The steel deck of our 120 t transfer cart has three access openings, two of them over the battery and the hydraulics. Please design the cover for them; we need 36 a year.

Datum is the opening's centre, x across the cart. The opening is 890 mm (x) by 1,180 mm, with 22 mm corner radii. The cover rests on two upright webs whose top edges lie 25 mm below the deck's face and span x = 430 to 450 mm on each side. Each web is interrupted for 260 mm at mid-length. Nothing supports the other two edges.

A rubber mat lies on top, so the cover must end flush with the deck. A pallet presses on it with up to 50 kN/m². The battery's top is 43 mm below the deck's underside. Fitters take the cover out with a crane.

The cover has to bridge 860 mm between two webs, fill 25 mm of height and lift out.

A plain 25 mm plate of S355 does all three, laser cut with no further forming. At 886 × 1,176 mm it has 2 mm of play all round and bears 13 mm on each web, or 11 mm when pushed to one side. The corners have 20 mm radii to clear the opening's 22.

As a strip on a span of about 873 mm, it sees 0.05 × 873² / 8 = 4,760 N mm per mm of width. Over 25² / 6 that is 46 MPa, so it needs no ribs, which would also come close to the battery.

It weighs about 204 kg. Four M16 threads on a 646 × 936 mm rectangle take standard eye bolts. The eyes are screwed in only for lifting, so the mat lies flat.

The part in CadQuery (millimetres):

```python
"""Hatch."""

import cadquery as cq

DECK_T = 25
HATCH = (886, 1176)
LIFTING_THREAD = 16

hatch = (
    cq.Workplane("XY")
    .rect(*HATCH)
    .extrude(DECK_T)
    .edges("|Z")
    .fillet(20)
    .cut(
        cq.Workplane("XY")
        .rarray(HATCH[0] - 240, HATCH[1] - 240, 2, 2)
        .circle(LIFTING_THREAD / 2)
        .extrude(DECK_T)
    )
)

result = hatch
```
